- Joins a gantry's runway beam to the head of a column, so that the frame can be taken apart for transport.
- Above: the runway, a closed tube 200 mm wide and 120 high with 10 mm walls and 15 mm corner radii. The pad stays fixed under it in transport.
- Below: the column's cap plate, 200 x 360 mm and 15 thick, its long side along the runway. It has four 18 mm holes, 140 mm apart across the runway and 300 along it, centred on the column.
- Spanners reach the joint only from below.
- Load: 5 kN down, and a moment of 7.5 kN m along the runway when the machine hits an end stop.
- Each gantry has four; 60 gantries a year.

Nobody can hold a nut inside a closed tube, so the pad itself carries the threads: four M16, tapped right through. The end-stop moment puts 7.5/0.3 = 25 kN on a pair of bolts, 12.5 kN each.

At 20 mm thick the pad takes an M16 x 35 bolt. After a 3 mm washer and the 15 mm cap plate, 17 mm of thread engages, about one diameter. The tip stops 3 mm short of the tube's wall, so the bolt clamps the joint and doesn't press on the tube.

The outline repeats the cap plate, 200 x 360 mm. Its long edges lie flush with the tube's sides, and the tube's rounded corners leave a groove there for the weld. It is laser-cut from S235, which welds readily to the runway, and tapped in a jig.

The part in CadQuery (millimetres):

```python
"""Runway pad."""

import cadquery as cq

TUBE_W = 200
BASE_R = 5
CAP_L = 360
PAD_T = 20

t = PAD_T
hole = 16

result = (
    cq.Workplane("XY")
    .box(TUBE_W, CAP_L, t, centered=(True, True, False))
    .edges("|Z")
    .fillet(BASE_R)
    .faces(">Z")
    .workplane(origin=(0, 0, t))
    .rarray(140, 300, 2, 2)
    .hole(hole)
)
```
